Design the shaft of a 3000 rpm servo motor, 20,000 a year. Stations count rearward from the mounting face. The customer's 19 mm hub with a 6 x 6 key sits from −55 to −16 mm and brings 690 N across at its middle, 200 N along and 29 N m. A seal lip runs on 24 mm near −6. Then come a 25 mm bearing at 3 to 18 with a 1.2 mm circlip ahead of it, and a 32 mm brake hub at 22 to 46 with a 10 x 8 x 22 key. The rotor's shrunk pieces have bores of 27 (51 to 55), 26.5 (55 to 164.5) and 26 mm (165 to 169); a 3 mm pin clocks the first. A 20 mm bearing sits at 173 to 187. At 195 a 4 mm wide tongue, 3.2 mm high, drives the position sensor.

The keyed end is the weak place. Counting only the 15.5 mm circle under the 3.5 mm keyway, 690 N and 29 N m give about 76 MPa, so plain C45 is enough. It also hardens, which the 24 mm seal land needs against wear.

A 36 mm collar between 46 and 51 mm stops the brake hub from one side and the rotor from the other. Behind it the rotor's three seats step down, each 0.04 mm over its bore, so every shrunk piece passes the later seats freely.

The shaft is turned from bar, keyways and slot are milled, and all seats are ground between its own two centres, so that they run true to each other. A shallow round groove at the 19 mm shoulder lets the wheel run out without a sharp corner. Its centre lies at −16.7 mm, so that it runs into the shoulder; at −17.1 mm it would end 0.4 mm short, and leave a strip of full diameter there with a sharp corner at its foot. It also cuts 0.3 mm into the shoulder's face, and the ring left outside it, 0.6 mm wide, takes the hub's 200 N at about 5 MPa. The rear centre's cone reaches deeper than the 3.5 mm drive slot, so it still guides after milling. The tip also has two M4 holes, 11 mm apart.

CAD program (CadQuery, mm):

```python
"""Shaft."""

import math
import cadquery as cq

PITCH = {2.5: 0.45, 3: 0.5, 4: 0.7, 5: 0.8}  # ISO coarse threads
LEAD_IN = 0.5
SEAL_D = 24
FRONT_BEARING, FRONT_BEARING_X = (25, 52, 15, 33.6), 3  # 6205: bore, outside, width, inner ring
STACK_X, LAMINATIONS, LAMINATION_T = 55, 220, 0.5
STACK_L = LAMINATIONS * LAMINATION_T
REAR_X = STACK_X + STACK_L
FRONT_PLATE_BORE, SLEEVE_BORE, REAR_PLATE_BORE = 27, 26.5, 26
END_PLATE_T = 4
ROTOR_PIN_D, ROTOR_PIN_L, ROTOR_PIN_PROUD = 3, 8, 2.5  # clocks the poles to the encoder's drive slot
ROTOR_PIN_SEAT, ROTOR_PIN_DRILL = ROTOR_PIN_D - 0.02, ROTOR_PIN_D - 0.2
TIP_X, END_D, SHOULDER_X = -55, 19, -16
RUNOUT_R, RUNOUT_DEPTH, RUNOUT_X = 1, 0.3, -16.7  # round groove for the grinding wheel; it runs into the shoulder
KEYWAY_W, KEYWAY_DEPTH, KEYWAY_L = 6, 3.5, 37
TIP_HOLES, TIP_THREAD, CENTRE_D, CENTRE_DRILL, CENTRE_DEPTH = 11, 8, 4.5, 2, 5
SEAT_X = -1
CLIP_GROOVE = 23.9
CLIP_SLOT = 1.3
BEARING_FIT, SHRINK_FIT, BOND_PLAY = 0.01, 0.04, 0.02  # oversize of the seats; room for retaining compound
HUB_BORE, HUB_X, HUB_L = 32, 22, 24
KEY_W, KEY_H, KEY_L, KEY_DEPTH = 10, 8, 22, 5  # DIN 6885 A
COLLAR_D = 36
REAR_BEARING, REAR_BEARING_X = (20, 47, 14, 28.6), 173  # 6204
TAIL_D, TAIL_X, DRIVE_SLOT, DRIVE_SLOT_DEPTH = 16, 195, 4, 3.5
TAIL_CENTRE_D, TAIL_CENTRE_DEPTH = 9, 9  # the centre's cone stays whole under the slot, for grinding


def tan(angle):
    return math.tan(math.radians(angle))


def half_section(*points):
    """A half section through (radius, z), to revolve about z."""
    return cq.Workplane("XZ").polyline(points).close()


def drill_depth(size, thread):
    return thread + 2 * PITCH[size]


def blind_hole(d, depth, drill, deep):
    """A hole that runs from z = 0 toward -z, finished to d for depth, and drilled a little deeper."""
    section = half_section((0, 0), (d / 2, 0), (d / 2, -depth), (drill / 2, -depth), (drill / 2, -deep), (0, -deep - drill / 2 * tan(20)))
    return section.revolve(360, (0, 0, 0), (0, 1, 0))


def tapped(size, thread):
    return blind_hole(size, thread, size - PITCH[size], drill_depth(size, thread))


FRONT_SEAT_END = FRONT_BEARING_X + FRONT_BEARING[2]
FRONT_PLATE_X = STACK_X - END_PLATE_T
HUB_END = HUB_X + HUB_L
SHAFT_STEPS = [(END_D - 0.005, SHOULDER_X), (SEAL_D, SEAT_X), (FRONT_BEARING[0] + BEARING_FIT, FRONT_SEAT_END), (HUB_BORE - BOND_PLAY, HUB_END),
               (COLLAR_D, FRONT_PLATE_X), (FRONT_PLATE_BORE + SHRINK_FIT, STACK_X), (SLEEVE_BORE + SHRINK_FIT, REAR_X), (REAR_PLATE_BORE + SHRINK_FIT, REAR_BEARING_X),
               (REAR_BEARING[0] + BEARING_FIT, REAR_BEARING_X + REAR_BEARING[2]), (TAIL_D, TAIL_X)]
ROTOR_PIN_X, ROTOR_PIN_FOOT = FRONT_PLATE_X + END_PLATE_T / 2, FRONT_PLATE_BORE / 2 + ROTOR_PIN_PROUD - ROTOR_PIN_L


def shaft_outline(steps=SHAFT_STEPS):
    """(radius, z) along the shaft, with a lead-in on each step's outer edge."""
    points, start = [], TIP_X
    for k, (d, end) in enumerate(steps):
        rises, falls = k == 0 or steps[k - 1][0] < d, k == len(steps) - 1 or steps[k + 1][0] < d
        edge = {FRONT_SEAT_END: 0.3, STACK_X: 0.2, REAR_X: 0.2, REAR_BEARING_X: 0.2}.get(end, LEAD_IN)  # the bearings' shoulders stay over 30.6 and 25.6
        points += [(d / 2 - edge, start), (d / 2, start + (1.2 if end == SEAT_X else edge))] if rises else [(d / 2, start)]
        points += [(d / 2, end - edge), (d / 2 - edge, end)] if falls else [(d / 2, end)]
        start = end
    return points


shaft = half_section((0, TIP_X), *shaft_outline(), (0, TAIL_X)).revolve(360, (0, 0, 0), (0, 1, 0))

groove, start = CLIP_GROOVE / 2, FRONT_BEARING_X - CLIP_SLOT
clip_groove = half_section((groove, start), (COLLAR_D / 2, start), (COLLAR_D / 2, FRONT_BEARING_X), (groove, FRONT_BEARING_X)).revolve(360, (0, 0, 0), (0, 1, 0))
runout = (
    cq.Workplane("XZ")
    .moveTo(END_D / 2 - RUNOUT_DEPTH + RUNOUT_R, RUNOUT_X)
    .circle(RUNOUT_R)
    .revolve(360, (0, 0, 0), (0, 1, 0))
)
pin_hole = (
    blind_hole(ROTOR_PIN_SEAT, COLLAR_D / 2 - ROTOR_PIN_FOOT, ROTOR_PIN_DRILL, COLLAR_D / 2 - ROTOR_PIN_FOOT + 1)
    .rotate((0, 0, 0), (0, 1, 0), 90)
    .translate((COLLAR_D / 2, 0, ROTOR_PIN_X))
)
keyway = (
    cq.Workplane("YZ", origin=(END_D / 2 - KEYWAY_DEPTH, 0, TIP_X))
    .slot2D(2 * KEYWAY_L, KEYWAY_W, 90)
    .extrude(KEYWAY_W)
)
hub_keyway = (
    cq.Workplane("YZ", origin=(HUB_BORE / 2 - KEY_DEPTH, 0, HUB_X + HUB_L / 2))
    .slot2D(KEY_L, KEY_W, 90)
    .extrude(KEY_H)
)
shaft = shaft.cut(clip_groove).cut(runout).cut(pin_hole).cut(keyway).cut(hub_keyway)

shaft = (
    shaft.faces("<Z").workplane(origin=(0, 0, 0))
    .cskHole(CENTRE_DRILL, CENTRE_D, 60, depth=CENTRE_DEPTH)
    .faces(">Z").workplane(origin=(0, 0, 0))
    .cskHole(CENTRE_DRILL, TAIL_CENTRE_D, 60, depth=TAIL_CENTRE_DEPTH)
)

tip_hole = tapped(4, TIP_THREAD).rotate((0, 0, 0), (1, 0, 0), 180)
for y in (-TIP_HOLES / 2, TIP_HOLES / 2):
    shaft = shaft.cut(tip_hole.translate((0, y, TIP_X)))

drive_slot = cq.Workplane("XY", origin=(0, 0, TAIL_X)).rect(2 * TAIL_D, DRIVE_SLOT).extrude(-DRIVE_SLOT_DEPTH)
shaft = shaft.cut(drive_slot)

result = shaft
```
